- Holds one side of a small camera at the nose of a drone; the same piece must serve left and right.
- Datum: the axis of a round standoff, 5 mm in diameter, between two decks 30 mm apart.
- The camera's flat side is 4 mm from that axis, towards the middle of the drone. An M2 x 6 screw enters it squarely, midway between the decks.
- The decks reach 3.5 mm ahead of the axis. The camera's tilt axis must lie ahead of them.
- It should turn on the standoff by hand, stiffly, and stay where it is left.
- It meets crashes, vibration, sun and damp.
- Any moulded piece must come from a plain two-plate tool.
- 4,000 a year.

Grip, damping and crash resistance all call for a soft piece, so it is moulded in TPU. It is a sleeve with a flat cheek, symmetrical about mid-height except for the taper of its bore, so turning it over makes the other hand.

The mould opens along the sleeve, with 1 degree of draft each way from the middle. One tapered pin forms the bore, from 5.2 mm at the mouth to 4.7 mm. A 0.3 mm lead-in at either end starts it on the 5 mm standoff, and it grips in its narrow part. At 29.6 mm high, the sleeve has 0.4 mm of play between the decks.

The cheek is 4 mm thick, so an M2 x 6 screw reaches 2 mm into the camera. Its hole is 8.5 mm ahead of the standoff axis, 5 mm beyond the deck edge. That 2.2 mm hole lies across the mould's opening direction, so it is drilled afterwards. The cheek narrows to 22 mm at its tip, with R3 corners.

The model, in OpenSCAD:

```openscad
// Camera mount. Turned over, the same piece serves the other side.

$fn = 96;

DECK_GAP = 30;
LEAD_IN = 0.3;  // at both ends of the sleeve's bore
M2_CLEAR = 2.2;
NOSE_X = 13.5;
STANDOFF_D = 5;
CAMERA_W = 19;  // standard micro FPV camera with an M2 x 6 screw on each side
MOUNT_H = DECK_GAP - 0.4;
CHEEK_T = NOSE_X - CAMERA_W / 2;
SLEEVE_R = CHEEK_T;
CHEEK_L = 13.5;
CHEEK_TIP_H = 22;
CHEEK_R = 3;
// the bore tapers from end to end and grips in its narrow part
SLEEVE_MOUTH = STANDOFF_D + 0.2;
SLEEVE_GRIP = STANDOFF_D - 0.3;
PIVOT_Y = 8.5;
DRAFT = 1;

eps = 0.01;

// Half the section of the mount's bore, from its wide end to its tight one.
module sleeve_bore() {
    mouth = SLEEVE_MOUTH / 2;
    grip = SLEEVE_GRIP / 2;
    end = MOUNT_H / 2;
    polygon([
        [0, -end - eps], [mouth + LEAD_IN, -end - eps],
        [mouth + LEAD_IN, -end], [mouth, LEAD_IN - end],
        [grip, end - LEAD_IN], [grip + LEAD_IN, end],
        [grip + LEAD_IN, end + eps], [0, end + eps]
    ]);
}

// Side view of the cheek's drafted end and sloping top, with the tip rounded.
// The other corners lie well outside the cheek.
module cheek_side() {
    slope = (MOUNT_H - CHEEK_TIP_H) / 2 / (CHEEK_L - SLEEVE_R);
    tip_z = CHEEK_TIP_H / 2 / (1 - slope * tan(DRAFT));
    margin = 10;
    offset(r = CHEEK_R) offset(delta = -CHEEK_R)
        polygon([
            [-margin, -margin],
            [CHEEK_L + margin * tan(DRAFT), -margin],
            [CHEEK_L - tip_z * tan(DRAFT), tip_z],
            [-margin, CHEEK_TIP_H / 2 + slope * (CHEEK_L + margin)]
        ]);
}

// The upper half of the cheek, drafted away from the parting plane.
module half_cheek() {
    h = MOUNT_H / 2;
    difference() {
        intersection() {
            linear_extrude(height = h, scale = [1 - h * tan(DRAFT) / CHEEK_T, 1])
                translate([-CHEEK_T, 0])
                    square([CHEEK_T, CHEEK_L + 1]);
            translate([-CHEEK_T - 1, 0, 0])
                rotate([90, 0, 90])
                    linear_extrude(height = CHEEK_T + 2)
                        cheek_side();
        }
        // drafted inner face, with a growing round where it meets the sleeve
        hull()
            for (y = [SLEEVE_R, CHEEK_L + 2])
                translate([0, y, 0])
                    cylinder(h = h + eps, r1 = 0, r2 = (h + eps) * tan(DRAFT));
    }
}

// A soft sleeve with a cheek for the camera, as it leaves the mould.
module mount_moulding() {
    difference() {
        for (side = [0, 1])
            mirror([0, 0, side]) {
                cylinder(h = MOUNT_H / 2, r1 = SLEEVE_R,
                         r2 = SLEEVE_R - MOUNT_H / 2 * tan(DRAFT));
                half_cheek();
            }
        rotate_extrude() sleeve_bore();
    }
}

difference() {
    mount_moulding();
    translate([0, PIVOT_Y, 0])
        rotate([0, 90, 0])
            cylinder(h = 2 * CHEEK_T + 2, d = M2_CLEAR, center = true);
}
```
